Each end of a 40 A circuit breaker has a screw terminal. This part is its fixed, current-carrying frame: a screw pushes a saddle, which clamps the conductor against it.

- Datum: the outer face of the terminal nut, on the screw's axis; x points to the conductor.
- The nut is 5 mm thick, 6.9 × 8 across, with an M5 thread. Tightening to 2.5 N m pushes it outwards with about 2,500 N, and this part must hold it.
- Conductors enter at right angles to the screw through a 7 × 7 mouth from x 8 to 15: copper of 10 to 25 mm², or comb pins 4 wide and 1.5 thick.
- The saddle's foot is 6 wide and its clamping face travels from x 6.7 to 14.5.
- One outer side, parallel to the conductor, must take either a solid coil tail 4.9 wide or a 4 × 4 braid pad. The tail cannot flex, so the frame stays still.
- Room: x -1.3 to 17.2, 8.4 along the conductor, 11.2 across.
- 4,000,000 a year.

A U-shaped strap closed by the nut carries both the clamping force and the current. It is cut from hard 2 mm CuCr1Zr strip, 8 wide, and bent round a mandrel.

- **Alloy.** The floor is the weakest place. With its ends held by the legs, 2,500 × 7 / 8 over a section modulus of 8 × 2² / 6 gives about 410 MPa. Plain copper would yield; this alloy is much stronger and still conducts well. But the legs are no thicker than the floor and stand free for 10 mm between nut and floor, so they hold its ends with only (4 / 10) / (4 / 10 + 2 / 7) ≈ 0.58 of that moment. Under a thin round conductor the middle then sees (2 - 0.58) × 410 ≈ 580 MPa. That is above this alloy's yield of about 450 MPa, so the floor takes a slight set. It should not fold: the full section bears 450 × 8 × 2² / 4 = 3,600 N mm, against about 3,100. 2.5 N m must be proved by test.
- **Legs.** They stand 7 apart inside, which admits the nut, the saddle's foot and the mouth's full width. Each carries 1,250 / 16 ≈ 78 MPa of plain tension.
- **Nut.** The legs reach 1.2 past it, and their ends are staked 0.6 inwards over its face. The lips shear at 2,500 / (2 × 8 × 1.2) ≈ 130 MPa.
- **Floor.** Its inner face lies at x 15, level with the mouth's far edge. The bends have an inner radius of 1.6, and each has a small crease.
- **Connection.** Each leg's outer side has room for tail or pad, so one part serves both ends.

The model, in CadQuery:

```python
"""Cage. The ends of the legs are staked over the nut and take the screw's thrust."""

import cadquery as cq

CAGE_L = 17
CAGE_H = 11
CAGE_W = 8
CAGE_T = 2
CAGE_LIP = (1.2, 0.6)  # staked over the nut
CAGE_BEND = 2.6  # radius of the middle line


def block(length, height, radius):
    """A block from the ends of the legs to x = length, rounded at its far corners."""
    return (
        cq.Workplane("XZ")
        .center((length - overhang) / 2, 0)
        .rect(length + overhang, height)
        .extrude(CAGE_W / 2, both=True)
        .edges("|Y and >X")
        .fillet(radius)
    )


overhang = CAGE_LIP[0]

cage = block(CAGE_L, CAGE_H, CAGE_BEND + CAGE_T / 2).cut(
    block(CAGE_L - CAGE_T, CAGE_H - 2 * CAGE_T, CAGE_BEND - CAGE_T / 2)
)

lip_z = (CAGE_H - 2 * CAGE_T - CAGE_LIP[1]) / 2
lips = (
    cq.Workplane("XZ")
    .pushPoints([(-overhang / 2, -lip_z), (-overhang / 2, lip_z)])
    .rect(*CAGE_LIP)
    .extrude(CAGE_W / 2, both=True)
)

# creases in the bends
creases = (
    cq.Workplane("XZ")
    .pushPoints([(CAGE_L, -CAGE_H / 2), (CAGE_L, CAGE_H / 2)])
    .polygon(4, 2 * 2.7)
    .extrude(0.5, both=True)
)

result = cage.union(lips).cut(creases)
```
